- A soft air tube runs in a free loop beside the thumb of a rehabilitation glove. This part holds the loop away from the wrist wrap, so it doesn't rub or get pressed flat.
- Datum: a point on the tube's axis; y along the tube, x toward the wrap.
- Tube: silicone, 6 mm outside, 3.5 bore. Its air goes from +80 to -55 kPa, through barbs of 2 mm bore. It must not be squeezed enough to choke it.
- Wrap: soft neoprene, about 18 mm from the tube's axis. The part can rest on it at x = 21, y = -6.
- Load: little more than the tube's own spring. It lies near skin and sleeves, so no hard points.
- It must stay where it is put on the tube.
- 20,000 a year.

With so little load, the part can be soft, so I mould it in TPU, sleeve and tail in one.

The sleeve is 9 mm long with a bore of 5.5, which is 0.5 under the tube's size. A bore of 5.9 wouldn't hold it: at -55 kPa a tube of 3 MPa silicone shrinks by 0.11 across, and it may come 0.2 thin from the extruder. It would then lie 0.21 loose, and the sleeve could slip or turn. In 5.5 a thin tube is still gripped by 0.19 under suction, and one of true size keeps a bore of at least 2.5, more than the barbs' 2. To go in, the tube is stretched by a fifth, which thins it to 5.5. The sleeve is 9 mm across, with a band raised by 0.8 at each end.

The distance comes from a single tail that leaves the sleeve near one end and slants to the resting point at x = 21, y = -6. At 2.4 wide and 1.6 thick it props the light loop, but gives way when a sleeve or hand pushes on it. Its end is rounded in outline, so it doesn't dig into the neoprene.

The model, in build123d:

```python
"""Tube tether. A ribbed sleeve on the thumb's tube, whose tail keeps it off the wrap."""

import math
from build123d import *

CUT = Mode.SUBTRACT
TUBE_D = 6
TETHER_D, TETHER_BORE, TETHER_L, TETHER_RIB, TETHER_TAIL, TAIL_W, TAIL_T = 9, TUBE_D - 0.5, 9, 0.8, (21, -6), 2.4, 1.6  # the bore grips even a thin tube under suction
FORWARD = Rot(-90, 0, 0)


def outline(points):
    """A polygon from (x, y) or (x, y, radius)."""
    with BuildSketch(mode=Mode.PRIVATE) as shape:
        with BuildLine():
            Polyline(*[p[:2] for p in points], close=True)
        make_face()
        for x, y, radius in (p for p in points if len(p) > 2 and p[2]):
            fillet(shape.vertices().sort_by_distance((x, y, 0))[0], radius)
    face = shape.face()
    return face if face.normal_at().Z > 0 else -face


def turned(profile):
    """A solid of revolution about z from (radius, z)."""
    return Solid.revolve(Plane.XZ * outline(profile), 360, Axis.Z)


def rod(place, d, start, end):
    return place * Pos(0, 0, start) * Solid.make_cylinder(d / 2, end - start)


r, half = TETHER_D / 2, TETHER_L / 2
rib = [(r + TETHER_RIB, half, 0.5), (r + TETHER_RIB, half - 3, 0.5), (r, half - 3)]
with BuildPart() as part:
    add(FORWARD * turned([(0, -half), *[(p[0], -p[1], *p[2:]) for p in rib], *reversed(rib), (0, half)]))
    with BuildSketch():
        run = Vector(TETHER_TAIL) - Vector(r - 1, half - 1.5)
        with Locations(Vector(TETHER_TAIL) - run / 2):
            SlotCenterToCenter(run.length, TAIL_W, rotation=math.degrees(math.atan2(run.Y, run.X)))
    extrude(amount=TAIL_T / 2, both=True)
    add(rod(FORWARD, TETHER_BORE, -TETHER_L, TETHER_L), mode=CUT)

result = part.part
```
